The outer part of a cargo floor needs propping from a rail near the middle. Design the prop; 48,000 a year.

Take the rail's upright outer face as datum for distance, and the underside of the floor frame for height. The rail reaches 50 mm down. The frame's leg, a 20 mm square tube, runs straight out above the prop. A floor rib is welded to the leg 389 mm out, which is where it should be held up.

Cargo pushes about 0.83 kN along the prop toward the rail. Both ends are welded. The whole is powder coated and then lives in rain and road salt, so water must not stay inside.

The prop should start as low on the rail as it can, since depth below the floor is what gives it leverage. A 20 mm square tube whose lower edge sits 47 mm down leaves 3 mm of rail for the weld. From there to the frame's underside, 389 mm out, the slope is 4 degrees and the tube is 390 mm long.

I use the frame's width and a 1.2 mm wall, in mild steel S235. The section is 86 mm², so the push is only 830/86 = 10 MPa, plus some bending because the tip touches the frame along its upper edge.

The inner end is mitred by 4 degrees to lie flat on the rail. That end is also the low one, and the weld closes it. A 5 mm hole in the underside, 10 mm from the mitre, lets out welding gas and later water.

CAD program (CadQuery, mm):

```python
"""Brace. The origin is the middle of the mitred end, on the rail's face and 37 mm below the frame's underside;
z runs outward along the sloping tube, and +x is its upper side."""

import math

import cadquery as cq

TUBE = 20
TUBE_CORNER = 2.5
TUBE_WALL = 1.2
DRAIN, DRAIN_AT = 5, 10  # at the low end: vents for welding, drains on the road
BRACE_L, BRACE_SLOPE = 390, 4


def square_tube(start, end, size=TUBE, wall=TUBE_WALL, corner=TUBE_CORNER):
    """A length of tube along z."""
    plane = cq.Workplane("XY", origin=(0, 0, start))
    bore = size - 2 * wall
    outer = plane.rect(size, size).extrude(end - start).edges("|Z").fillet(corner)
    inner = plane.rect(bore, bore).extrude(end - start).edges("|Z").fillet(corner - wall)
    return outer.cut(inner)


# mitred to the centre rail
rise = TUBE * math.tan(math.radians(BRACE_SLOPE))
mitre = (
    cq.Workplane("XZ")
    .polyline([(-TUBE, -2 * TUBE), (TUBE, -2 * TUBE), (TUBE, rise), (-TUBE, -rise)])
    .close()
    .extrude(TUBE, both=True)
)

drain = cq.Workplane("YZ", origin=(-TUBE / 2, 0, DRAIN_AT)).circle(DRAIN / 2).extrude(TUBE_WALL)

brace = square_tube(-TUBE, BRACE_L).cut(mitre).cut(drain)

result = brace
```
